- Job: fixes a swinging spring retractor for the trailer's lines to the rack behind a truck's cab.
- Datum: the plate's upright centreline and the rack's lowest row of holes.
- Rack: 5/16 in bolts, 52 mm each side of the centreline, at heights 0, 75 and 160 mm. Some racks have the lowest pair 33 mm each side instead. Four bolts are used.
- An upright 5 mm web is welded edge-on along the centreline, from 26.5 mm below the datum to 183 mm above.
- A sloping gusset, 116 mm wide, is welded across at 188.5 mm height.
- Load: 267 N hanging 295 mm in front of the plate, and 35 N m sideways about an upright axis.
- Room: 160 mm wide, 240 mm high.
- Rain and road salt; 3,000 a year.

The plate has to spread a hanging and a sideways moment over four bolts and suit two hole patterns. The hanging moment is 267 N × 0.295 m = 79 N m. Over rows 160 mm apart that is about 490 N, or 250 N for each upper bolt. The 35 N m sideways adds at most 35 N m / 0.104 m = 340 N to one of them, if the upper pair takes it all. That makes about 590 N, which is light work for 5/16 in.

I use S355, 5 mm thick like the web, so both sides of the weld heat alike. The blank is 140 × 215 mm with 6 mm corners. It ends level with the gusset's top edge and the web's foot, and leaves 18 mm from the outer holes' centres to the side edges.

Eight holes cover both patterns: three pairs at 52 mm and one at 33 mm. They are 10 mm across, which gives about 2 mm of play on the bolts for racks drilled by hand. Everything is one flat laser cut without bends. After welding it is painted black.

The part in CadQuery (millimetres):

```python
"""Wall plate. y runs up; the origin is on the centreline, 115.5 mm above the lowest row of holes."""

import cadquery as cq

PLATE_T = 5
WALL_W = 140
WALL_TOP = 73
WALL_BOTTOM = -142
WALL_HOLES, WALL_HOLE = [(52, 44.5), (52, -40.5), (52, -115.5), (33, -115.5)], 10  # for 5/16 in bolts

result = (
    cq.Workplane("XY")
    .center(0, (WALL_TOP + WALL_BOTTOM) / 2)
    .rect(WALL_W, WALL_TOP - WALL_BOTTOM)
    .extrude(PLATE_T)
    .edges("|Z")
    .fillet(6)
    .cut(
        cq.Workplane("XY")
        .pushPoints([(side * y, z) for y, z in WALL_HOLES for side in (1, -1)])
        .circle(WALL_HOLE / 2)
        .extrude(PLATE_T)
    )
)
```
